- Holds the base of a cable clamp where a harness enters a hollow robot joint, just over a round driver board.
- Datum: the joint's axis. Two of the board's M2.5 screws, on a 60 mm circle at 200° and 340°, also hold this part, on spacers 4 mm high and 5 mm across.
- The clamp's cup lies on top. It presses a rubber bush, 16 mm outside, against this part. Its two M2.5 × 8 screws stand on a 42 mm circle at the same angles, and its flange is 5 mm thick.
- The harness is up to 9.2 mm thick. The board's cable hole is 16 mm across, and the wires must not rub on its edge.
- The harness twists half a turn either way beyond the clamp.
- Make 900 a year.

The clamp's screws have to be held in a thin part, because there are only 4 mm below it. I use 2 mm stainless steel 304: M2.5 gets more than four turns in it, and it needs no coating. The blank is cut by laser, and the two threads are tapped in a jig.

An eye of 20 mm surrounds a 12 mm hole. That passes the thickest harness and holds the wires inside the board's 16 mm hole. The hole's wall is only 1.4 mm from the thickest harness, and square laser-cut edges could chafe the wires as they twist. So both edges of this hole are deburred and rounded to 0.3 mm, which leaves the 16 mm bush a flat seat 1.7 mm wide.

Two arms, 8 mm wide, run out to the board's screws. Each has the clamp's thread at 21 mm from the axis and a 2.9 mm hole at 30 mm, so both heads fit on one arm. The clamp's screws reach 1 mm through the steel and stay 3 mm above the board.

The model, in build123d:

```python
"""Large clamp bracket."""

import math
from dataclasses import dataclass
from functools import cache
from build123d import *

LARGE_DRIVER = (92, 16, 60, 6)
BOARD_SCREW_TURNS = (90, 200, 340)
PITCH = {2: 0.4, 2.5: 0.45, 3: 0.5, 4: 0.7, 5: 0.8, 6: 1, 10: 1, 12: 1}  # M10 and M12 are fine
CLEAR = {2.5: 2.9, 3: 3.4, 4: 4.5, 5: 5.5, 6: 6.6, 10: 11}
LARGE_CLAMP = (16, 12, 20, 42, 8)


def chamfered(outline):
    """The corners r, z of a turned outline; a third number breaks that corner by so much."""
    corners = []
    for k, (r, z, *size) in enumerate(outline):
        for other in (outline[k - 1], outline[(k + 1) % len(outline)]) if size else ():
            length = math.dist((r, z), other[:2])
            corners.append((r + (other[0] - r) * size[0] / length, z + (other[1] - z) * size[0] / length))
        corners += [] if size else [(r, z)]
    return corners


def turned(outline):
    """The solid that an outline r, z sweeps about z."""
    with BuildPart() as part:
        with BuildSketch(Plane.XZ):
            Polygon(*chamfered(outline), align=None)
        revolve(axis=Axis.Z)
    return part.part


def circle_of(diameter, turns, z, side=1):
    """Places on a screw circle; side -1 looks to the rear."""
    return [Rot(0, 0, a) * Pos(diameter / 2, 0, z) * Rot(90 - 90 * side, 0, 0) for a in turns]


@dataclass
class Holes:
    """Like holes. Each place lies in a mouth and looks out of it."""
    places: list
    d: float
    depth: float
    kind: str = "drill"  # or "tap", "ream", "flat"
    blind: bool = False
    sink: float = 0  # diameter of a countersink
    above: float = 0  # how far a slanted or round face rises round the mouth

    @property
    def drilled(self):
        """Depth of the full diameter that the drill leaves."""
        return self.depth + (self.blind and {"tap": 2 * PITCH.get(self.d, 0), "ream": 1}.get(self.kind, 0))

    @property
    def core(self):
        return {"tap": self.d - PITCH.get(self.d, 0), "ream": self.d - 0.2}.get(self.kind, self.d)

    def cutters(self):
        r, top = self.d / 2, max(self.sink, self.d) / 2
        wall = [(top, 0), (r, r - top)] if self.sink else [(r, 0)]
        foot = [(self.core / 2, -self.depth), (self.core / 2, -self.drilled)] if self.drilled > self.depth else []
        mouth = [(0, self.above), (top, self.above)] if self.above else [(0, 0)]
        cutter = turned([*mouth, *wall, (r, -self.depth), *foot, (0, -self.drilled)])
        return [cutter.moved(place) for place in self.places]


CLAMP_PLATE = 2
CLAMP_TURNS = BOARD_SCREW_TURNS[1:]
EYE_ROUNDING = 0.3  # on both edges of the harness's hole, where the wires twist


def clamp_blank(clamp, circle, thickness):
    """An eye for the harness, and two arms that reach a screw circle."""
    _, hole, eye, _, width = clamp
    with BuildPart() as part:
        with BuildSketch():
            Circle(eye / 2)
            with PolarLocations(circle / 4, 2, CLAMP_TURNS[0], CLAMP_TURNS[1] - CLAMP_TURNS[0], endpoint=True):
                SlotCenterToCenter(circle / 2, width)
            Circle(hole / 2, mode=Mode.SUBTRACT)
        extrude(amount=thickness)
    return part.part


def bracket_threads(clamp):
    return Holes(circle_of(clamp[3], CLAMP_TURNS, CLAMP_PLATE), 2.5, CLAMP_PLATE, "tap")


@cache
def make_clamp_bracket(clamp, driver):
    """It stands on two of the driver's screws, and keeps the wires off the board's edge."""
    with BuildPart() as part:
        add(clamp_blank(clamp, driver[2], CLAMP_PLATE))
        fillet([edge for edge in part.edges().filter_by(GeomType.CIRCLE) if abs(edge.radius - clamp[1] / 2) < 0.01], EYE_ROUNDING)
        add(bracket_threads(clamp).cutters(), mode=Mode.SUBTRACT)
        with Locations(circle_of(driver[2], CLAMP_TURNS, CLAMP_PLATE)):
            Hole(CLEAR[2.5] / 2)
    return part.part


result = make_clamp_bracket(LARGE_CLAMP, LARGE_DRIVER)
```
